This plate slides up and down 250 mm and carries a milling spindle. Heights are from the spindle's lower face, x from the centreline.

- Spindle: ten M8 screws at x ±59, heights 30 to 170 in steps of 35. The cutter's tip is 150 mm below, and 465 N acts on it in any direction.
- Behind it, four carriages at x ±70, heights 288 and 428, each with four M5 threads at 32 x 36 mm; screws enter from the front.
- Nut housing: four M6 at x ±25.5, heights 289 and 309. An oil line enters at height 275.
- A mist nozzle: two M4 at x -82, heights 11 and 39.
- Bolt-on stiffening ribs lie along both edges: five M6 each, at heights 54, 144, 234, 339 and 384.
- At the top of travel a motor bracket 82 mm wide begins at height 415.
- Oil mist and chips. 200 a year.

The spindle can only stand as true as this plate is flat. I therefore keep welding away from it: S235 of 19.05 mm, laser-cut, ground on both faces to 18.6 mm and zinc-plated against the mist. The ribs are screwed on, so no heat warps it.

The cut bends it by 465 × (288 + 150) = 204 N·m at the lower carriages. The plate alone would see only 19 MPa; the ribs are there for stiffness.

It is 190 mm wide and 468 mm long. The upper end is forked 88 mm wide from height 405, so the upper carriages pass beside the motor bracket with 3 mm to spare at each side.

The M8 holes are tapped through, for thread over the full 18.6 mm. The M6 holes in the edges lie at mid-thickness, with 6.3 mm of steel on each side. All holes in the face are made in one holding, so spindle and carriages share one reference.

CAD program (CadQuery, mm):

```python
"""Z plate. y points up, and the spindle's lower face is at y = 21: a height in the brief is y - 21. The front faces +z."""

import cadquery as cq


def both(size, middle=0):
    return (middle - size, middle + size)


GROUND = 18.6  # beds and slides: plate of 19.05, ground on both faces
CLEARANCE = {5: 5.5, 6: 6.6}
COUNTERBORE = {5: 10}
RAIL_20 = dict(m=5, top=30, along=36, across=32)
SCREW_20 = dict(nut_long=51, flange_t=10, buffer=7)
OIL_WAY_D = 6.6
RISER_X = 70
RISER_H = 25
SHOULDER = 349
BLOCK_Y = (309, 449)
SLIDE_HALF = 95
SLIDE_END = 489
SLIDE_NOTCH = (44, 426)
SLIDE_LOW = RISER_H + RAIL_20["top"]
NUT_Y = SHOULDER - SCREW_20["buffer"] - SCREW_20["nut_long"]
HOUSING = (63.5, 38.1, 24)
BLOCK_SINK = {5: 3.8}
Z_RIB_SCREW_Y = (75, 165, 255, 360, 405)
SPINDLE_Y = 21
SPINDLE_ROWS = (30, 65, 100, 135, 170)
SPINDLE_HOLE_X = 59


def grid(xs, ys):
    return [(x, y) for x in xs for y in ys]


def block_holes(rail, xs, ys):
    """The screws of carriages that stand at xs, ys and run along y."""
    return [p for x, y in grid(xs, ys) for p in grid(both(rail["across"] / 2, x), both(rail["along"] / 2, y))]


SLIDE_HOLES = block_holes(RAIL_20, both(RISER_X), BLOCK_Y)
SLIDE_NUT_HOLES = grid(both(25.5), both(10, NUT_Y + SCREW_20["flange_t"] + HOUSING[1] / 2))
SPINDLE_HOLES = grid(both(SPINDLE_HOLE_X), [SPINDLE_Y + y for y in SPINDLE_ROWS])
NOZZLE = (-82, SPINDLE_Y + 25)
SLIDE_OIL_WAY = (0, NUT_Y + SCREW_20["flange_t"] / 2)

TOP = cq.Workplane("XY", origin=(0, 0, SLIDE_LOW + GROUND))


def slide(start):
    """The plate that rides on a short axis, forked round the motor."""
    half, root = SLIDE_NOTCH
    notch = (
        cq.Workplane("XY", origin=(0, root, SLIDE_LOW))
        .box(2 * half, SLIDE_END - root, GROUND, centered=(True, False, False))
        .edges("|Z and <Y")
        .fillet(5)
    )
    return (
        cq.Workplane("XY", origin=(0, start, SLIDE_LOW))
        .box(2 * SLIDE_HALF, SLIDE_END - start, GROUND, centered=(True, False, False))
        .edges("|Z and >Y")
        .fillet(5)
        .cut(notch)
        .copyWorkplane(TOP)
        .pushPoints(SLIDE_HOLES)
        .cboreHole(CLEARANCE[RAIL_20["m"]], COUNTERBORE[RAIL_20["m"]], BLOCK_SINK[RAIL_20["m"]])
        .copyWorkplane(TOP)
        .pushPoints(SLIDE_NUT_HOLES)
        .hole(CLEARANCE[6])
        .copyWorkplane(TOP)
        .pushPoints([SLIDE_OIL_WAY])
        .hole(OIL_WAY_D)
    )


Z_RIB_HOLES = [(y, SLIDE_LOW + GROUND / 2) for y in Z_RIB_SCREW_Y]
rib_holes = cq.Workplane("YZ").workplane(offset=SLIDE_HALF - 15).pushPoints(Z_RIB_HOLES).circle(6 / 2).extrude(15)

plate = (
    slide(SPINDLE_Y)
    .copyWorkplane(TOP)
    .pushPoints(SPINDLE_HOLES)
    .hole(8)
    .copyWorkplane(TOP)
    .pushPoints(grid([NOZZLE[0]], both(14, NOZZLE[1])))
    .hole(4)
    .cut(rib_holes)
    .cut(rib_holes.mirror("YZ"))
)

result = plate
```
